Design the near-side cover of a crawler's head. It guards a gear chamber that runs wet anyway, and ties the separate camera nose to the housing. Someone may lean on the nose with 100 N.

Take x rearward and y up, with the wheel axle at 120/0. Housing and nose share a flat side. The housing has an M2 thread at 76.3/0 and 2.5 mm pins at 26/17 and 76.3/34, standing 1.8 mm proud. The nose has M2 threads at 18/35.2, 18/−0.2 and 1.5/−0.4. Its front face is at x −7.5 between y 7.5 and 26, steps back to x 1 above, and slopes back to about x 1 below.

A shaft's end screw at 95.1/6.7 must stay reachable with a 2 mm key. Behind, the next section's bearing cap fills radius 18 about the axle, and its arm can rise until its corner is at 112/31. We make 20 a year.

The cover seals nothing, so it can be a thin flat plate. I mill it from 6061, 3.5 mm thick, and anodise it black.

Two blind 2.52 mm holes, 2 mm deep, take the pins and fix its place. One countersunk M2 screw holds it to the housing and three hold the nose, so the plate bridges the joint between them. Its front edge follows the nose's stepped outline and stands 0.8 mm ahead of it, so that a flat obstacle meets the plate before the nose.

The lower rear corner is notched from x 87.6 and 94, up to y 12.7. This puts the socket of the shaft's screw in the open, in line for the key. Behind the notch the edge stays at least 21 mm from the axle, clear of the cap, and it ends short of the raised arm.

A pocket of 42.5 × 34.5 mm, 2 mm deep, takes weight out of the middle and leaves 1.5 mm. There is also a 2 mm through hole near the rear edge.

The part in CadQuery (millimetres):

```python
"""Head near plate."""

import math

import cadquery as cq

TOP, BOTTOM, HALF = 39, -4, 22
PROUD = 0.5  # the plates stand this far beyond the housing
PLATE = 3.5
BELLY = 80
EDGE = 0.4
CORNER = 4.2
M2_CLEAR = 2.2
M2_SINK = 4.6
DOWEL = 2.5
PIN_FIT, REAM_STOCK, REAM_RUN = 0.02, 0.2, 0.6  # a pin's holes are reamed so much under and over size
EASY_DOWEL = DOWEL + PIN_FIT
COVER_SCREW = (76.3, 0)
COVER_DOWEL = (76.3, 34)
HEAD_DOWELS = [(26, 17), COVER_DOWEL]
HEAD_DOWEL_ROOM = 2
NOSE_SCREWS = [(18, 35.2), (18, -0.2), (1.5, -0.4)]
HEAD_HOLE, SIGHT_HOLE = (103, 20.3), 2
NOSE_X, NOSE_STEP, NOSE_LEDGE, NOSE_CHIN, NOSE_INSET = -7.5, 1, 26, 7.5, 0.8
GROOVE_DEPTH = 2


def level(z):
    return cq.Workplane("XY", origin=(0, 0, z))


def outline(z, *points):
    """A closed wire at level z through (x, y, corner radius)."""
    corners = [cq.Vector(x, y, 0) for x, y, _ in points]
    wire = level(z)
    for i, (_, _, radius) in enumerate(points):
        corner = corners[i]
        back = (corners[i - 1] - corner).normalized()
        ahead = (corners[(i + 1) % len(corners)] - corner).normalized()
        half_angle = back.getAngle(ahead) / 2
        reach = radius / math.tan(half_angle)
        start, end = corner + back * reach, corner + ahead * reach
        middle = corner + (back + ahead).normalized() * (radius / math.sin(half_angle) - radius)
        wire = wire.lineTo(start.x, start.y) if i else wire.moveTo(start.x, start.y)
        wire = wire.threePointArc((middle.x, middle.y), (end.x, end.y))
    return wire.close()


def pad(x0, x1, y0, y1, z):
    return outline(z, *[(x, y, CORNER) for x, y in ((x0, y0), (x1, y0), (x1, y1), (x0, y1))])


POCKET_TOP = 32
POCKET_FLOOR = -1.5
POCKET_FRONT = 25.5
BAY_END = 74.5


def nose_edge():
    x, step = NOSE_X - NOSE_INSET, NOSE_STEP - NOSE_INSET
    return [
        (step, TOP + PROUD, 3),
        (step, NOSE_LEDGE + 1.5, 2.1),
        (x, NOSE_LEDGE, 0.8),
        (x, NOSE_CHIN - 0.5, 1),
        (step, BOTTOM - PROUD, 3),
    ]


def thin_plate_pocket():
    return pad(POCKET_FRONT + 4.5, BAY_END - 2, POCKET_FLOOR + 1, POCKET_TOP + 2, HALF)


def notch_edge():
    """Round the end of the countershaft, from the lower edge up."""
    return [(94, -6.3, 1), (94, 6, 1), (87.6, 6, 3.2), (87.6, 12.7, 3.2)]


rear = [
    (BELLY - 6, BOTTOM - PROUD, 10),
    *notch_edge(),
    (102, 12.7, 1),
    (106.5, 20, 1),
    (104.3, 23.5, 2.1),
    (105.3, 28.5, 0.8),
    (97.8, 28.8, 2.1),
    (79.5, TOP + PROUD, 6),
]
plate = outline(HALF, *nose_edge(), *rear).extrude(PLATE)
plate = plate.faces(">Z").edges().chamfer(EDGE)
plate = plate.cut(thin_plate_pocket().extrude(GROOVE_DEPTH))

# screw holes and the sight hole, from the outer face
plate = (
    plate.copyWorkplane(level(HALF + PLATE))
    .pushPoints([COVER_SCREW, *NOSE_SCREWS])
    .cskHole(M2_CLEAR, M2_SINK, 90)
    .copyWorkplane(level(HALF + PLATE))
    .pushPoints([HEAD_HOLE])
    .hole(SIGHT_HOLE)
)

# blind holes for pins; the drill goes a little further than the reamer
reamed = level(HALF).pushPoints(HEAD_DOWELS).circle(EASY_DOWEL / 2).extrude(HEAD_DOWEL_ROOM)
drilled = (
    level(HALF)
    .pushPoints(HEAD_DOWELS)
    .circle(round(EASY_DOWEL - REAM_STOCK, 1) / 2)
    .extrude(HEAD_DOWEL_ROOM + REAM_RUN)
)
plate = plate.cut(reamed).cut(drilled)

result = plate
```
